Two vane pump sections on one shaft need a common part between them, 64 mm long, that feeds both from an SAE J518 code 61 1 1/2 inch suction flange, centred 31.5 mm behind the front face and 76.2 mm from the axis: up to 87 l/min, 0.2 bar vacuum, 3,000 a year. It holds a 20 mm bushing from 28 to 53 mm, returns shaft leakage to the inlet, and is the side face for each hardened rotor, whose other side bears 160 bar. Front/rear, with the rear turned 45°, mean radii are 31.5/25 mm for inlet (56° zones at right angles to the flange), 28/22 mm for outlet and 17.5/14 mm for vane roots; dowels, in line with flange and outlets, are 5/4 mm, 71/57 mm apart; O-rings 82×2/67×2 mm; screws M12, passing through on a 73 mm square, and M10, 15 mm deep on 60 mm.

The oil gallery must fork round the shaft inside a closed block, which takes a core, so the housing is sand cast. In GJL-300 grey iron the hardened rotors can run directly on its ground faces.

The gallery is 23 mm high with a 46 mm throat: 87 l/min through about 1,050 mm² is 1.4 m/s. The wall in front of it is 14 mm thick. The rear one is 27 mm, because the M10 holes end 22 mm deep and must not reach the gallery.

Each face repeats the outlet windows and the vane-root groove, 1.5 mm deep, so the rotor floats between equal pressures. An 8 mm drilling ahead of the bushing and a 4 mm one behind it return the leakage.

The flange holes have 22.4 mm of full thread, where the standard asks for 27 mm. Their drill points already come within about 2 mm of the M12 screws' holes. The outer walls lean in 1.5° from the parting, for the pattern.

The part in build123d (millimetres):

```python
"""Inlet housing."""

import math
from types import SimpleNamespace
from build123d import *

DRAFT = 1.5
LEAN = math.tan(math.radians(DRAFT))
CAST_FILLET = 3
FRONT = SimpleNamespace(
    width=18, side=98, bolt_pitch=73, bolt=12, pitch=1.75, tap_drill=10.2, bolt_length=100, turn=0,
    major=31.5, minor=28, ramp_r=19.5, rotor_d=55, teeth=26, vane_h=10, root_r=19, root_d=3.5, feed_r=17.5,
    inlet_r=31.5, inlet_w=13, outlet_r=28, outlet_w=6, hole_r=35.5, oil_holes=(3, 4, 4.5, 4, 3),
    pin_d=5, pin_length=30, plate_d=80, bore=23, spring_d=40, wire=3.5, coils=2, spring_length=17, spring_free=23)
REAR = SimpleNamespace(
    width=26, side=81, bolt_pitch=60, bolt=10, pitch=1.5, tap_drill=8.5, bolt_length=75, turn=45,
    major=24.5, minor=22, ramp_r=15.5, rotor_d=43, teeth=20, vane_h=7.5, root_r=15, root_d=3, feed_r=14,
    inlet_r=25, inlet_w=11, outlet_r=22, outlet_w=5, hole_r=28.5, oil_holes=(2.5, 3, 3.5, 3, 2.5),
    pin_d=4, pin_length=35, plate_d=65, bore=19, spring_d=24, wire=3, coils=4, spring_length=24, spring_free=29)
DWELL = 34
GROOVE_H = 1.5
LEAD_IN, LEAD_ANGLE = 0.6, 30  # at the mouths of bores
LEAD_H = LEAD_IN / math.tan(math.radians(LEAD_ANGLE))
PIN_PLAY, PIN_SLIP, PIN_FIT, REAM_STOCK, REAM_SHORT = 0.1, 0.03, 0.01, 0.2, 0.7
FRONT.in_plate, FRONT.in_housing = -PIN_FIT, PIN_SLIP  # the dowels stand in the piece that their section is built on
REAR.in_plate, REAR.in_housing = PIN_PLAY, -PIN_FIT
GLAND_W = 2.9
GLAND_H = 1.5
BODY_L, HOUSING_L = 62, 64
HOUSING_Z = -BODY_L - FRONT.width
REAR_RING_Z = HOUSING_Z - HOUSING_L
COVER_Z = REAR_RING_Z - REAR.width
FRONT.z, REAR.z = HOUSING_Z, COVER_Z
FRONT.thread, REAR.thread = 21, 17.5  # tapped depths
DRILL_POINT = 140
HOUSING_HALF, HOUSING_R, HOUSING_PARTING = 50.5, 8, -18
CHEEK_X, CHEEK_Y, CHEEK_END = 54.5, 23, 37
PAD, PAD_Y, PAD_Z = (94, 62, 52, 7), 76.2, -31.5
INLET_D, INLET_Y = 38.1, 52
PAD_HOLES, PAD_BOLT, PAD_PITCH, PAD_THREAD, PAD_DRILL = (69.9, 35.7), 12.7, 25.4 / 13, 25.5, 10.7
GALLERY_D, HUB_D, GALLERY_Z, GALLERY_L, THROAT_W, THROAT_Y = 78, 34, -14, 23, 46, 60  # cored
BUSH_D = 20
BUSH_L = 25
BUSH_Z = -28
BUSH_MOUTH = BUSH_Z + 2
DRAIN_D, DRAIN_Z = 8, -21  # ahead of the bushing
REAR_DRAIN = SimpleNamespace(d=4, length=19, slope=30, turn=REAR.turn, at=(15, 0, -55))  # behind the bushing
UP = (Align.CENTER, Align.CENTER, Align.MIN)
DOWN = (Align.CENTER, Align.CENTER, Align.MAX)


def polar(r, angle):
    return Vector(r, 0).rotate(Axis.Z, angle)


def turned(*points):
    """Revolves a half section of (radius, z); a third number rounds that corner."""
    with BuildPart() as part:
        with BuildSketch(Plane.XZ) as half:
            Polygon(*(p[:2] for p in points), align=None)
            for *corner, r in (p for p in points if len(p) == 3):
                fillet(half.vertices().sort_by_distance(corner)[0], r)
        revolve(axis=Axis.Z)
    return part.part


def lead_in(d):
    """The mouth of a bore that opens upward at z = 0."""
    return turned((0, 0), (d / 2 + LEAD_IN, 0), (d / 2, -LEAD_H), (0, -LEAD_H))


def bolts(s):
    return GridLocations(s.bolt_pitch, s.bolt_pitch, 2, 2)


def pins(s):
    return PolarLocations(s.hole_r, 2, 90)


def barrel(length, width, end, corner, parting=0, lean=LEAN):
    """Outline of a port boss: bulged sides, and ends that lean in from the parting."""
    x = length / 2
    low, high = (x - lean * (end / 2 + parting), -end / 2), (x - lean * (end / 2 - parting), end / 2)
    with BuildSketch() as outline:
        with BuildLine():
            Polyline(low, (x, parting), high)
            mirror(about=Plane.YZ)
            ThreePointArc(high, (0, width / 2), (-high[0], high[1]))
            ThreePointArc(low, (0, -width / 2), (-low[0], low[1]))
        make_face()
        fillet([v for v in outline.vertices() if abs(abs(v.Y) - end / 2) < 0.01], corner)
    return outline.sketch


def port_plane(y, z):
    """Looks out of a port; its own y runs along -Z."""
    return Plane((0, y, z), x_dir=(1, 0, 0), z_dir=(0, 1, 0))


def drilled(d, depth, thread_d=0, thread=0):
    """A blind hole down from z = 0, with its drill point and its thread at the major diameter."""
    mouth = [(thread_d / 2, 0), (thread_d / 2, -thread), (d / 2, -thread)] if thread else [(d / 2, 0)]
    with BuildPart() as hole:
        with BuildSketch(Plane.XZ):
            Polygon((0, 0), *mouth, (d / 2, -depth), (0, -depth - d / 2 / math.tan(math.radians(DRILL_POINT / 2))), align=None)
        revolve(axis=Axis.Z)
    return hole.part


def tapped(s):
    return drilled(s.tap_drill, s.thread + 2 * s.pitch, s.bolt, s.thread)


def pin_depth(s):
    return (s.pin_length - s.width) / 2 + 0.5


def pin_hole(s, play):
    return drilled(round(s.pin_d + play, 1) - REAM_STOCK, pin_depth(s) + REAM_SHORT, s.pin_d + play, pin_depth(s))


def drain_plane(drain):
    """Looks back along a slanted drilling from where it starts."""
    slope = math.radians(drain.slope)
    way, middle = (Vector(v).rotate(Axis.Z, drain.turn) for v in ((math.cos(slope), 0, math.sin(slope)), drain.at))
    return Plane(middle - way * drain.length / 2, z_dir=-way)


def port_arc(r, width):
    """Half the angle of a kidney's centre line: with its round ends it spans one ramp of the cam."""
    return (90 - DWELL) / 2 - math.degrees(math.asin(width / 2 / r))


def kidneys(r, width, turn):
    with BuildSketch() as ports:
        for middle in (turn, turn + 180):
            with BuildLine(mode=Mode.PRIVATE) as line:
                CenterArc((0, 0), r, middle - port_arc(r, width), 2 * port_arc(r, width))
            SlotArc(line.edge(), width)
    return ports.sketch


def pressure_pattern(s):
    """Outlet kidneys and the groove that feeds the vane roots. Both side faces have them, so the rotor floats between equal pressures."""
    with BuildSketch() as pattern:
        Circle(s.feed_r + s.root_d / 2)
        Circle(s.feed_r - s.root_d / 2, mode=Mode.SUBTRACT)
        add(kidneys(s.outlet_r, s.outlet_w, 90))
    return pattern.sketch


def blended(first, second):
    """Two cast forms with a fillet where they meet."""
    with BuildPart() as both:
        add(first)
        add(second)
        fillet(both.edges(Select.NEW), CAST_FILLET)
    return both.part


def boss(outline, y, z, foot):
    with BuildPart() as part:
        with BuildSketch(port_plane(y, z)):
            add(outline)
        extrude(amount=foot - y)
    return part.part


def housing_outside(stock=0):
    """Two halves that lean in from the parting, each blended into the inlet pad."""
    side = [(HOUSING_HALF, -HOUSING_HALF), (HOUSING_HALF, -CHEEK_END), (CHEEK_X, -CHEEK_Y),
            (CHEEK_X, CHEEK_Y), (HOUSING_HALF, CHEEK_END), (HOUSING_HALF, HOUSING_HALF)]
    belly = [(y, -x) for x, y in side[1:-1]]  # a third cheek, round the lowest cover screw
    pad = boss(barrel(*PAD, PAD_Z - HOUSING_PARTING), PAD_Y, PAD_Z, GALLERY_D / 2)
    with BuildPart() as housing:
        for way, end in ((-1, -HOUSING_L - stock), (1, stock)):
            with BuildPart(mode=Mode.PRIVATE) as block:
                with BuildSketch(Plane.XY.offset(HOUSING_PARTING - way * HOUSING_L)) as outline:
                    Polygon(*side, *((-x, -y) for x, y in side), *belly, align=None)
                    fillet(outline.vertices(), HOUSING_R)
                    offset(amount=LEAN * HOUSING_L)
                extrude(amount=2 * way * HOUSING_L, taper=DRAFT)
            with BuildPart():
                add(blended(block.part, pad))
                split(bisect_by=Plane((0, 0, HOUSING_PARTING), z_dir=(0, 0, way)))
                split(bisect_by=Plane((0, 0, end), z_dir=(0, 0, -way)))
    return housing.part


def gallery():
    """The cored passage that forks round the shaft and feeds all four inlet ports."""
    with BuildPart() as passage:
        with BuildSketch(Plane.XY.offset(GALLERY_Z)) as section:
            Circle(GALLERY_D / 2)
            Rectangle(THROAT_W, THROAT_Y, align=(Align.CENTER, Align.MIN))
            fillet(section.vertices().filter_by(lambda v: v.Y > 1), 2 * CAST_FILLET)
            Circle(HUB_D / 2, mode=Mode.SUBTRACT)
        extrude(amount=-GALLERY_L)
        fillet(passage.faces().filter_by(Axis.Z).edges(), CAST_FILLET)
    return passage.part


rear_face = Plane((0, 0, -HOUSING_L), x_dir=polar(1, REAR.turn), z_dir=(0, 0, -1))
with BuildPart() as housing:
    add(housing_outside())
    add(gallery(), mode=Mode.SUBTRACT)
    Hole(REAR.bore / 2)
    Cylinder(BUSH_D / 2, BUSH_L - BUSH_Z, align=DOWN, mode=Mode.SUBTRACT)  # its floor stops the bushing
    Cylinder(FRONT.bore / 2, -BUSH_MOUTH, align=DOWN, mode=Mode.SUBTRACT)
    with Locations((0, 0, BUSH_MOUTH)):
        add(lead_in(BUSH_D), mode=Mode.SUBTRACT)
    with bolts(FRONT):
        Hole((FRONT.bolt + 1) / 2)
    for s, face, wall in ((FRONT, Plane.XY, -GALLERY_Z), (REAR, rear_face, HOUSING_L + GALLERY_Z - GALLERY_L)):
        with BuildSketch(face):
            add(kidneys(s.inlet_r, s.inlet_w, 0))
        extrude(amount=-wall - CAST_FILLET, mode=Mode.SUBTRACT)
        with BuildSketch(face):
            add(pressure_pattern(s))
        extrude(amount=-GROOVE_H, mode=Mode.SUBTRACT)
        with BuildSketch(face):
            Circle(s.plate_d / 2 + GLAND_W)
            Circle(s.plate_d / 2, mode=Mode.SUBTRACT)
        extrude(amount=-GLAND_H, mode=Mode.SUBTRACT)
        with Locations(face), pins(s):
            add(pin_hole(s, s.in_housing), mode=Mode.SUBTRACT)
    with pins(FRONT):
        add(lead_in(FRONT.pin_d), mode=Mode.SUBTRACT)
    with Locations(rear_face), bolts(REAR):
        add(tapped(REAR), mode=Mode.SUBTRACT)
    with Locations(port_plane(PAD_Y, PAD_Z)):
        Cylinder(INLET_D / 2, PAD_Y - INLET_Y, align=DOWN, mode=Mode.SUBTRACT)
        with GridLocations(*PAD_HOLES, 2, 2):
            add(drilled(PAD_DRILL, PAD_THREAD + 2 * PAD_PITCH, PAD_BOLT, PAD_THREAD), mode=Mode.SUBTRACT)
    with Locations(port_plane(0, DRAIN_Z)):
        Cylinder(DRAIN_D / 2, HUB_D, align=UP, mode=Mode.SUBTRACT)
    with Locations(drain_plane(REAR_DRAIN)):
        add(drilled(REAR_DRAIN.d, REAR_DRAIN.length), mode=Mode.SUBTRACT)

result = housing.part
```
